Four posts join the body of an indoor drone to an equipment deck 87 mm below it, and carry everything that hangs from that deck; allow a pull of 60 N in one post. An M3 screw enters each end on the axis, 9 mm deep from above and 8 mm from below. A removable side wall lies flat against the post, 4 mm from its axis, and is held by two M3 screws that reach 6 mm in, 16 and 52 mm above the deck. The yearly need is four.

The distance between the plates fixes the length at 87 mm, and the wall fixes the radius at 4 mm. That makes it a plain 8 mm round bar of aluminium 6061-T6, faced and tapped at both ends in a lathe.

Strength doesn't decide anything here: across the weakest section, at a side hole, 60 N over about 27 mm² is 2.2 MPa. The threads do. The end threads are 10 mm deep, more than three screw diameters, with 2.5 mm of wall round them. The holes are drilled 1.5 mm deeper for the tap.

The two side threads go right through, which is simpler than tapping a blind hole in a thin bar. The lower one starts 14.5 mm above the deck and the end hole stops at 11.5 mm, so the screws never meet. A 0.3 mm chamfer breaks each end.

CAD program (FreeCAD, mm):

```python
"""Post, drawn upside down: z = 0 is its upper end, against the body, and z = 87 stands on the deck."""

import FreeCAD as App
import Part
from FreeCAD import Vector

PITCH = {2: 0.4, 2.5: 0.45, 3: 0.5, 4: 0.7}
PLATE = 2
CLAMP_H = 22
BOOM_Z = 400
LOWER_Z = BOOM_Z - CLAMP_H / 2 - PLATE
RAIL_Z = 287
ABOVE_RAIL = RAIL_Z + CLAMP_H / 2
GEAR_Z = ABOVE_RAIL + PLATE
POST_D, POST_LENGTH, POST_THREAD = 8, LOWER_Z - GEAR_Z, 10
WALL_Z = 34
WALL_SCREWS = 36


def bore(shape, places, diameter, depth):
    """Holes from places, each a point and the way out of the hole."""
    return shape.cut([Part.makeCylinder(diameter / 2, depth, point, -way) for point, way in places])


def tapped(shape, places, d, depth):
    """Blind threads, drilled three pitches deeper."""
    shape = bore(shape, places, d, depth)
    return bore(shape, places, d - PITCH[d], depth + 3 * PITCH[d])


def pillar(diameter, length):
    rod = Part.makeCylinder(diameter / 2, length)
    return rod.makeChamfer(0.3, [e for e in rod.Edges if isinstance(e.Curve, Part.Circle)])


post = pillar(POST_D, POST_LENGTH)
post = tapped(post, [(Vector(0, 0, POST_LENGTH), Vector(0, 0, 1)), (Vector(0, 0, 0), Vector(0, 0, -1))], 3, POST_THREAD)
post = bore(post, [(Vector(0, POST_D, POST_LENGTH - WALL_Z + side * WALL_SCREWS / 2), Vector(0, 1, 0)) for side in (1, -1)], 3, 2 * POST_D)

result = post
Part.show(result)
```
